Grass enters a flail mower's head under its front lip, and stones can fly out there at 40 m/s. A hanging flap must narrow that opening, yet give way to stems and fall back by its own weight. It hangs from a 12 mm rod, 134 mm above the ground, by six tubes of 18 mm diameter and 60 mm length, spaced 238 mm apart and even about the middle. The head's end plates stand 1,256 mm apart inside. Two fixed lugs, 5 mm thick, carry the rod 238 mm to each side of the middle and reach 11 mm below its axis. The flap should end about 100 mm above the ground. Sixty are made a year.

The flap has to be heavy enough to fall back and stiff enough not to be dented along its 1.25 m. One strip of 3 mm S235, laser-cut and folded, does both and weighs a little over 1 kg.

It is 1,250 mm long, which leaves 3 mm at each end plate. Its top edge lies against the undersides of the tubes, 9 mm below the rod's axis, and is welded to them. From there it drops 17 mm and is then folded forward into a lip that reaches 24 mm ahead of the axis. The lip stiffens the strip, and its underside is about 103 mm above the ground while the strip stands upright. The lip also puts the flap's centre of gravity 7 mm ahead of the axis and 24 mm below it, so the flap hangs with its foot swung about 16 degrees to the rear, and the lip's front edge is then about 98 mm above the ground. Its outer corners are rounded to 10 mm.

At the two fixed lugs the top edge has notches 14 mm wide and 5 mm deep. The lugs are 5 mm thick, so there are 4.5 mm on each side, and the flap swings without touching them.

CAD program (build123d, mm):

```python
"""Flap."""

from math import radians, tan
from build123d import *

Y = Vector(0, 1, 0)
CUT = Mode.SUBTRACT
HEAD_HALF = 628
KNUCKLE_D = 18
KNUCKLE_PITCH = 238
FLAP_LUG_T = 5
FLAP_LUG_R = 11


def front_view(y=0):
    """Sketch plane for (x, z); it extrudes forward."""
    return Plane.XZ.offset(-y)


def mirrored(half):
    """A symmetric outline from the points of its left half."""
    return [*half, *[(-p[0], *p[1:]) for p in reversed(half)]]


def edges_of(points):
    return list(zip(points, points[1:] + points[:1]))


def strip(profile, x0, x1):
    """The facets of a (y, z) profile that runs from x0 to x1."""
    return [[(x0, *a), (x1, *a), (x1, *b), (x0, *b)] for a, b in zip(profile, profile[1:])]


def shared_edge(first, second):
    """The numbers of the edges along which two facets meet."""
    for i, (a, b) in enumerate(edges_of(first)):
        way = (b - a).normalized()
        for k, ends in enumerate(edges_of(second)):
            runs = sorted((p - a).dot(way) for p in ends)
            if all((p - a).cross(way).length < 0.01 for p in ends) and min(runs[1], (b - a).length) - max(runs[0], 0) > 1:
                return i, k


def fold(t, r, out, *facets):
    """Folded sheet, t thick behind its facets, with bends of inside radius r. The first facet looks toward out.
    Each other one is a flange of the first before it that it meets; where else two meet, a seam stays open for the weld."""
    seam, normals, back, bends = 0.25, [], {}, []
    facets = [[Vector(p) for p in facet] for facet in facets]
    for k, facet in enumerate(facets):
        normal = sum((a.cross(b) for a, b in edges_of(facet)), Vector()).normalized()
        near = [j for j in range(k) if shared_edge(facets[j], facet)]
        if near:
            (a, b), (c, d) = (edges_of(f)[i] for f, i in zip((facets[near[0]], facet), shared_edge(facets[near[0]], facet)))
        if (b - a).dot(d - c) > 0 if near else normal.dot(out) < 0:
            facet.reverse()
            normal = -normal
        normals.append(normal)
        for j in near:
            i, e = shared_edge(facets[j], facet)
            a, b = edges_of(facets[j])[i]
            angle, convex = normals[j].get_angle(normal), normals[j].cross(normal).dot(b - a) > 0
            reach = tan(radians(angle / 2))
            back[j, i] = back[k, e] = (r + t * convex) * reach if j == near[0] else t * convex * reach + seam
            bends += [(j, i, k, e, angle, convex)] * (j == near[0])
    flats = []
    for k, facet in enumerate(facets):
        inward = [normals[k].cross(b - a).normalized() for a, b in edges_of(facet)]
        flat = []
        for i, p in enumerate(facet):
            (m, u), (n, v) = [(inward[e], back.get((k, e), 0)) for e in ((i - 1) % len(facet), i)]
            flat.append(p + (m * (u - v * m.dot(n)) + n * (v - u * m.dot(n))) / (1 - m.dot(n) ** 2))
        flats.append(flat)
        extrude(Face(Wire.make_polygon(flat)), amount=t, dir=-normals[k])
    for j, i, k, e, angle, convex in bends:
        (a, b), (c, d) = edges_of(flats[j])[i], edges_of(flats[k])[e]
        way, n = (b - a).normalized(), normals[j]
        relief = lambda f, edge: t * ((f, edge % len(flats[f])) in back)
        start = a + way * max(relief(j, i - 1), (d - a).dot(way) + relief(k, e + 1))
        end = a + way * min((b - a).length - relief(j, i + 1), (c - a).dot(way) - relief(k, e - 1))
        section = Face(Wire.make_polygon([start, end, end - n * t, start - n * t]))
        revolve(section, Axis(a - n * (r + t), way) if convex else Axis(a + n * r, -way), angle)


half = HEAD_HALF - 3
with BuildPart() as p:
    fold(3, 3, -Y, *strip([(-1.5, -KNUCKLE_D / 2), (-1.5, -26), (-24, -28)], -half, half))
    fillet([edge for edge in p.edges() if edge.length < 4 and edge.center().Y < -23], 10)
    with BuildSketch(front_view()):
        with Locations(*mirrored([(KNUCKLE_PITCH, 0)])):  # clear of the lugs
            RectangleRounded(FLAP_LUG_T + 9, 2 * FLAP_LUG_R + 6, 3)
    extrude(amount=2, both=True, mode=CUT)

result = p.part
```
